The fuses, relays and terminals of a switchgear cabinet are mounted on the bench, bolted in as one unit, and wired in the cabinet. This part carries them. The datum is the middle of its four posts, on the mounting plate's front face.

- Posts: tapped M6, 258 mm left and right, 66 mm up and down, ending 45 mm in front of the plate.
- The rail and ducts it carries are seated 20 mm in front of the plate.
- A 35 mm rail lies at mid-height, held at −230, 0 and 205 mm.
- Two level ducts, 478 x 40 mm, lie 85 mm above and below, held at −200, 0 and 200 mm.
- An upright duct stands at 227.5 mm, held 45 mm up and down.
- The door's cable loom is tied at 262 mm right, 94 mm down.
- Another duct ends 107 mm below the middle; the nearer cabinet wall is 294 mm away.
- The load is about 2.5 kg. The part must be earthed through its posts.
- 600 a year.

Rail and ducts are seated 20 mm from the plate, but the posts end at 45 mm. A hat section bridges that step in one piece: a sunken middle panel, two side walls, and flanges that lie on the posts. The walls stiffen only the panel's upright edges. The push of clipping devices on bends it across the width between them, and there the riveted rail takes most of the load.

It is 2 mm galvanised sheet, cut and folded four times. The zinc stays bare, so the posts earth it without scraping paint.

The panel is 484 mm wide between the walls, which leaves a 478 mm duct 3 mm at each end. At 212 mm high it backs both ducts, whose outer edges are 210 mm apart, and clears the duct below by 1 mm. Behind the panel 18 mm remain for the rivets' tails.

The flanges take the bolts in 6.6 mm holes, outside the ducts, so the loaded tray can be bolted in from the front. Eleven 4.1 mm holes take 4 mm rivets: three for the rail, six for the level ducts and two for the upright one. A 7 x 3 mm slot in the right flange holds the loom's tie.

The part in FreeCAD (millimetres):

```python
"""Tray. The origin is on the sunken panel's front face, 20 mm in front of the brief's datum; x points right, y up and z away from the mounting plate."""

import math

import FreeCAD as App
import Part
from FreeCAD import Vector

PLATE_Y = -15
TRAY_X, RAIL_Z = 4, 832
TRAY_INSIDE, TRAY_W, TRAY_H, TRAY_T, TRAY_Y = 484, 536, 212, 2, -35
TRAY_POSTS, TRAY_POST, CONDUIT_TIE = (516, 132), 45, 738
TRAY_RISE = TRAY_Y - PLATE_Y + TRAY_POST + TRAY_T
RAIL_X = -12.5
RAIL_RIVETS = [RAIL_X + x for x in (-217.5, 12.5, 217.5)]  # the outer ones meet the ends of slots in the rail; the tray has round holes
DUCT_SPAN = 170
CROSS_RIVETS = (-200, 0, 200)
LINK_DUCT_X = 231.5
LINK_RIVETS = (-45, 45)


def corners(width, height):
    return [(i * width / 2, j * height / 2) for i in (-1, 1) for j in (-1, 1)]


def outline(points):
    """A polygon in the XZ plane; a square corner given as (x, z, radius) is rounded."""
    places = [Vector(p[0], 0, p[1]) for p in points]
    bends = []  # the start, middle and end of each corner
    for k, corner in enumerate(places):
        radius = points[k][2] if len(points[k]) == 3 else 0
        before = (places[k - 1] - corner).normalize()
        after = (places[(k + 1) % len(places)] - corner).normalize()
        middle = corner + (before + after) * (radius * (1 - math.sqrt(0.5)))
        bends.append((corner + before * radius, middle, corner + after * radius))
    edges = []
    for k, (start, middle, end) in enumerate(bends):
        edges.append(Part.LineSegment(bends[k - 1][2], start).toShape())
        if len(points[k]) == 3:
            edges.append(Part.Arc(start, middle, end).toShape())
    return Part.Face(Part.Wire(edges))


def both_sides(half):
    """The points of a profile's right half, followed by their mirror images."""
    return half + [(-p[0], *p[1:]) for p in reversed(half)]


def slot(length, width, x, y, height):
    """A slot along Y, centred on x, y and standing on the XY plane."""
    r, s = width / 2, (length - width) / 2
    wire = Part.Wire([
        Part.LineSegment(Vector(x + r, y - s, 0), Vector(x + r, y + s, 0)).toShape(),
        Part.Arc(Vector(x + r, y + s, 0), Vector(x, y + s + r, 0), Vector(x - r, y + s, 0)).toShape(),
        Part.LineSegment(Vector(x - r, y + s, 0), Vector(x - r, y - s, 0)).toShape(),
        Part.Arc(Vector(x - r, y - s, 0), Vector(x, y - s - r, 0), Vector(x + r, y - s, 0)).toShape(),
    ])
    return Part.Face(wire).extrude(Vector(0, 0, height))


def hole(x, y, radius):
    """A drill through the whole height of the tray."""
    return Part.makeCylinder(radius, TRAY_RISE + 3 * TRAY_T, Vector(x, y, -2 * TRAY_T))


# the two faces of the sheet, with bends of inside radius TRAY_T
upper = [(TRAY_W / 2, TRAY_RISE), (TRAY_INSIDE / 2, TRAY_RISE, 2 * TRAY_T), (TRAY_INSIDE / 2, 0, TRAY_T)]
lower = [
    (TRAY_W / 2, TRAY_RISE - TRAY_T),
    (TRAY_INSIDE / 2 + TRAY_T, TRAY_RISE - TRAY_T, TRAY_T),
    (TRAY_INSIDE / 2 + TRAY_T, -TRAY_T, 2 * TRAY_T),
]
section = outline(both_sides(upper) + both_sides(lower)[::-1])
section.translate(Vector(0, -TRAY_H / 2, 0))
tray = section.extrude(Vector(0, TRAY_H, 0))

rivets = [(x, s * DUCT_SPAN / 2) for x in CROSS_RIVETS for s in (-1, 1)]
rivets += [(LINK_DUCT_X - TRAY_X, y) for y in LINK_RIVETS]
rivets += [(x, 0) for x in RAIL_RIVETS]
cuts = [hole(x, y, 6.6 / 2) for x, y in corners(*TRAY_POSTS)]
cuts += [hole(x, y, 4.1 / 2) for x, y in rivets]
cuts.append(slot(7, 3, TRAY_W / 2 - 6, CONDUIT_TIE - RAIL_Z, TRAY_RISE + TRAY_T))  # for the conduit's tie
tray = tray.cut(cuts)

result = tray
Part.show(result)
```
